A small belt pinion turns on a fixed axle, and its belts push it outward. We need something in the pinion's open end to take that thrust against a fixed hub, and to close the needle bearing behind it.

Measure from the pinion's end face, outward positive:
- The pinion's bore is 11.96 mm with a 0.3 mm chamfer. The needle bearing ends 3 mm inside.
- The axle is 7.97 mm and stands still.
- The aluminium hub's flat face is at 1.1 mm, 13 mm across, with an 8 mm hole chamfered by 0.3 mm. Leave 0.2 mm of float.
- The belt is slipped over this end, so nothing may exceed 15.3 mm in diameter.

Allow 100 N of thrust, about a tenth of the belts' pull. The pinion reaches 515 rpm only when lightly loaded. Nobody will oil it. Yearly need: 20.

Running dry against aluminium calls for a plastic that slides well and turns cleanly, so this is acetal from the lathe.

It is a flanged ring. The spigot is 12.04 mm, 0.08 mm over the pinion's bore, and holds by its press fit. At 2.6 mm long it stops 0.4 mm short of the needle bearing and does not push on it. The flange is 0.9 mm thick, which leaves the 0.2 mm of float before the hub.

The flange's 14.5 mm diameter covers the whole hub face and still lets the belt slip over. It bears between the hub's 8.6 mm chamfer and its 13 mm edge, on 75 mm², so 100 N gives 1.3 MPa. The bore of 8.4 mm clears the standing axle by 0.2 mm all round, little enough to keep coarse grit out of the needles. Dust finer than the gap can still get in.

CAD program (build123d, mm):

```python
"""Thrust bush. Pressed into the pinion's mouth: it bears the belts' outward thrust on the fixed hub, and closes the needle bearing."""

from math import acos, asin, atan2, cos, hypot, pi, sin
from build123d import *

NEEDLE = (8, 12, 10)
LEAD = 0.3  # lead-in chamfers
THRUST_T = 0.9


def tangents(circles):
    """The straight spans of a band led anticlockwise round circles (x, y, r); it leaves those with r < 0 outside."""
    spans = []
    for a, b in zip(circles, circles[1:] + circles[:1]):
        way = atan2(b[1] - a[1], b[0] - a[0]) + asin((a[2] - b[2]) / hypot(b[0] - a[0], b[1] - a[1]))
        spans.append((*(Vector(c[0] + c[2] * sin(way), c[1] - c[2] * cos(way)) for c in (a, b)), way))
    return spans


def wrap(circles, inset=0):
    """The face inside that band, made smaller all round by inset."""
    circles = [(x, y, r - inset) for x, y, r in circles]
    spans, edges = tangents(circles), []
    for k, (x, y, r) in enumerate(circles):
        (_, arrive, before), (leave, onward, after) = spans[k - 1], spans[k]
        if (arrive - leave).length > 1e-6:
            middle = before + ((after - before) % (2 * pi) if r > 0 else -((before - after) % (2 * pi))) / 2
            edges.append(Edge.make_three_point_arc(arrive, (x + r * sin(middle), y - r * cos(middle)), leave))
        edges.append(Edge.make_line(leave, onward))
    return Face(Wire(edges))


def rounded(corners, inset=0):
    """A polygon whose corners (x, y, r) are rounded."""
    if sum(a[0] * b[1] - a[1] * b[0] for a, b in zip(corners, corners[1:] + corners[:1])) < 0:
        corners = corners[::-1]
    circles = []
    for a, b, c in zip(corners[-1:] + corners, corners, corners[1:] + corners[:1]):
        back, on = (Vector(p[0] - b[0], p[1] - b[1]).normalized() for p in (a, c))
        centre = Vector(b[0], b[1]) + (back + on).normalized() * (b[2] / sin(acos(back.dot(on)) / 2))
        circles.append((centre.X, centre.Y, b[2] if on.cross(back).Z > 0 else -b[2]))
    return wrap(circles, inset)


def section(profile):
    """Half of a turned piece, from its (r, z) corners; a third figure is a corner's radius."""
    return Plane.XZ * rounded([(*corner, 0)[:3] for corner in profile])


def lead_in(r, z, way):
    """A chamfered end of a shaft at z; way is the side on which the shaft lies."""
    ends = [(r - LEAD, z), (r, z + way * LEAD)]
    return ends if way > 0 else ends[::-1]


THRUST_BUSH_R, THRUST_BUSH_L, THRUST_SPIGOT_R, THRUST_BORE = 7.25, 2.6, (NEEDLE[1] + 0.04) / 2, NEEDLE[0] + 0.4
THRUST_BUSH_OUT = [*lead_in(THRUST_SPIGOT_R, -THRUST_BUSH_L, 1), (THRUST_SPIGOT_R, 0), (THRUST_BUSH_R, 0), (THRUST_BUSH_R, THRUST_T)]
THRUST_BUSH_IN = [(THRUST_BORE / 2, -THRUST_BUSH_L), (THRUST_BORE / 2, THRUST_T)]
profile = THRUST_BUSH_OUT + THRUST_BUSH_IN[::-1]

with BuildPart() as piece:
    revolve(section(profile), Axis.Z)

result = piece.part
```
